- Top cover of a handheld vacuum's handle: it lies under the palm, hides three screws and keeps the power button in.
- Datum: the button's axis on the handle's flat upper face; y forward, z up.
- It fills an opening in a surrounding trim, 20.5 mm wide with round ends, from y −114.9 to 12.4. The opening widens upward by 1 degree a side.
- It continues the trim's arched surface: crest at z 6.0 at y −106, 10.6 at y −55, 5.8 at y 0. At 15 mm off centre the arch has fallen by about 5 mm in the middle of its length and 3 mm at the ends.
- Screw heads, 4.2 mm wide and 1.8 high, at y −89.5, −25.5 and 8.9.
- Button: 16.4 mm wide, y −8.8 to 6.8, travel 0.25 mm. Its lips lie 2.0 mm under the arched surface.
- Palm pressure up to 50 N; skin grease.
- Removable for repair. 20,000 a year.

This is a part one sees and touches, so it is moulded in ABS, which takes a good surface and resists skin grease.

It is a shell, open below. The roof is 1.7 mm thick, which leaves 0.3 mm over the button's lips and at least 0.4 mm over the front screw head, the tightest one. The side walls are 1.2 mm. They stand on the handle's flat face and pass the palm's 50 N down over about 277 x 1.2 = 330 mm², or 0.15 MPa.

Ahead of the front screw head a plain wall would leave no room: the head reaches y 8.9 + 2.1 = 11.0, and the inside of the front wall lies at 12.2 - 1.2 = 11.0. The cap could jam on the head and stay off its foot. So the inside of that wall has a round recess about the screw's axis, 5.2 mm across and 2.2 mm high from the foot. It gives the head 0.5 mm of room and leaves 12.2 - 8.9 - 2.6 = 0.7 mm of wall.

The outline is 20.2 mm wide, which would leave a seam of under 0.2 mm at the foot. The trim meets the cap only near the arched surface, and there the draft of both parts has opened the seam to about 0.3 mm at the ends and 0.4 mm in the middle. The button's hole is 0.25 mm larger all round. Ahead of it a field is sunk by 0.6 mm, which leaves 1.1 mm of roof there.

Adhesive tape under the foot holds the cap, so it can be lifted to reach the screws. The foot is narrow, and the bond needs a test.

CAD program (build123d, mm):

```python
"""Grip cap. The brief's datum lies at x 0, y -36.5, z 97 here; y runs forward and z up, as in the brief."""

from math import atan2, cos, radians, tan
from build123d import *

DRAFT = 1
GRIP_TOP = 97
CAP_PLAN = [(10.2, -151.3, 9.8), (10.2, -24.2, 9.8)]
CAP = [(-158, 15, 97, 99), (-143, 15, 99, 103), (-122, 15, 101.6, 106.3), (-92, 15, 102.3, 107.6), (-55, 15, 100.5, 105.2), (-36, 15, 98.8, 102.8), (-19, 15, 97.5, 99.6)]  # arch of trim and cap
BUTTON = [(0, -47, 11), (8.2, -42.3, 4), (8.2, -29.7, 8)]
BEZEL, BEZEL_DEPTH = [(8.3, -39, 0.5), (8.3, -26.6, 8.2)], 0.6  # sunk in the cap, ahead of the button
GRIP_NOSE, SMALL_HEAD, HEAD_RECESS = (0, -27.6), 5.2, 2.2  # front screw, room for its head, and height of the recess round it


def slope(angle):
    return tan(radians(angle))


def both(half):
    """A whole outline from its right half."""
    return [*half, *((-p[0], *p[1:]) for p in reversed(half) if p[0])]


def outline(corners, z, grow=0, least=0.3):
    """A closed wire at height z through corners (x, y, radius), grown outward; no round gets smaller than least."""
    spots = [Vector(c[0], c[1], z) for c in corners]
    hand = 1 if sum(a.cross(b).Z for a, b in zip(spots, spots[1:] + spots[:1])) > 0 else -1
    bends = []
    for k, c in enumerate(corners):
        a, b = (spots[k] - spots[k - 1]).normalized(), (spots[(k + 1) % len(spots)] - spots[k]).normalized()
        turn = atan2(a.cross(b).Z, a.dot(b))
        out = Vector(a.Y + b.Y, -a.X - b.X).normalized() * hand
        tip, convex = spots[k] + out * (grow / cos(turn / 2)), 1 if turn * hand > 0 else -1
        r = max(c[2] + convex * grow, least) if len(c) > 2 and c[2] else 0
        leg = r * abs(tan(turn / 2))
        bends.append((tip - a * leg, tip - out * (convex * r * (1 / cos(turn / 2) - 1)), tip + b * leg, r))
    edges = []
    for (start, mid, end, r), following in zip(bends, bends[1:] + bends[:1]):
        edges += [Edge.make_three_point_arc(start, mid, end)] if r else []
        edges += [Edge.make_line(end, following[0])]
    return Wire(edges)


def ruled(*outlines):
    return Solid.make_loft(outlines, ruled=True)


def pad(corners, z0, z1, grow=0, draft=DRAFT, least=0.3):
    """An extrusion of the outline from z0 to z1 that narrows by the draft on its way."""
    if not draft:
        return Solid.extrude(Face(outline(corners, z0, grow, least)), (0, 0, z1 - z0))
    return ruled(outline(corners, z0, grow, least), outline(corners, z1, grow - abs(z1 - z0) * slope(draft), least))


def less(shape, *tools):
    left = shape.cut(*tools)
    return Compound(left) if isinstance(left, list) else left


def common(shape, tool):
    return Compound(shape.intersect(tool).solids())


def cut(*tools):
    add(list(tools), mode=Mode.SUBTRACT, clean=False)


def vault(rows, depth, base):
    """A smooth roof along y through arcs, so far under their height, solid down to base."""
    arcs = []
    for y, half, edge, top in rows:
        a, b = Vector(-half, y, edge - depth), Vector(half, y, edge - depth)
        arcs.append(Wire([Edge.make_three_point_arc(a, (0, y, top - depth), b), *Wire.make_polygon([b, (half, y, base), (-half, y, base), a], close=False).edges()]))
    return Solid.make_loft(arcs)


def cap_body(depth):
    return common(vault(CAP, depth, 90), pad(both(CAP_PLAN), GRIP_TOP - depth, 110, -0.1 - depth * 0.7, 0.6))


with BuildPart() as cap:
    add(cap_body(0), clean=False)
    room = cap_body(1.7).solid()
    cut(room.fillet(0.8, room.faces().sort_by(Axis.Z)[-1].edges()), pad(both(BUTTON), 98, 108, 0.25, 0), less(pad(both(BEZEL), 108, 98), vault(CAP, BEZEL_DEPTH, 90)))
    cut(Solid.make_cone(SMALL_HEAD / 2 + slope(DRAFT), SMALL_HEAD / 2 - HEAD_RECESS * slope(DRAFT), HEAD_RECESS + 1, Plane((*GRIP_NOSE, GRIP_TOP - 1))))  # recess in the front wall, clear of the screw head

result = cap.part
```
